If a robot's shoulder overruns its travel, the flat flank of the arm strikes this buffer square on. It must take 24 kN, from the drive's peak torque of 2,690 N m at 112 mm from the axis, again and again without harm, and stop a full-speed overrun of 660 J once, after which it may be replaced. It sits on a milled seat of about 36 × 30 mm with an M6 thread 12 mm deep, beside a ledge 14 mm from the thread's axis that keeps it from turning, and the flank should be caught 25 mm from the seat. Each robot has two, so 2,000 a year, in a shop with spatter and dust.

A block that yields can absorb the overrun without springing the arm back, so I use soft aluminium, 1050-H14, sawn from flat bar. It is 28 × 20 mm and 25 high, with one end of its 28 mm length against the ledge.

An 11 mm counterbore for the screw's head leaves 28 × 20 − 95 = 465 mm² of face. The peak of 24 kN presses it with 52 MPa, about half of the metal's yield of some 105 MPa. Beyond 49 kN it crushes.

The counterbore goes down to 6 mm above the seat, so an M6 head ends at 12 mm and leaves 13 mm of crush before the arm could touch it. I estimate that 660 J uses about 10 mm as the metal hardens and swells; that is to be tested. The block is painted.

The part in CadQuery (millimetres):

```python
"""Shoulder buffer."""

import cadquery as cq

CLEAR = {3: 3.4, 4: 4.5, 5: 5.5, 6: 6.6, 8: 9, 10: 11, 12: 13.5}
HEAD = {3: (5.5, 2.5), 4: (7, 3), 5: (8.5, 4), 6: (10, 5), 8: (13, 6), 10: (16, 8), 12: (18, 10)}  # ISO 4762: head, key

length, width, height, screw, floor = 20, 28, 25, 6, 6

result = (
    cq.Workplane("XY")
    .box(width, length, height, centered=(True, True, False))
    .faces(">Z")
    .workplane()
    .cboreHole(CLEAR[screw], HEAD[screw][0] + 1, height - floor)
)
```
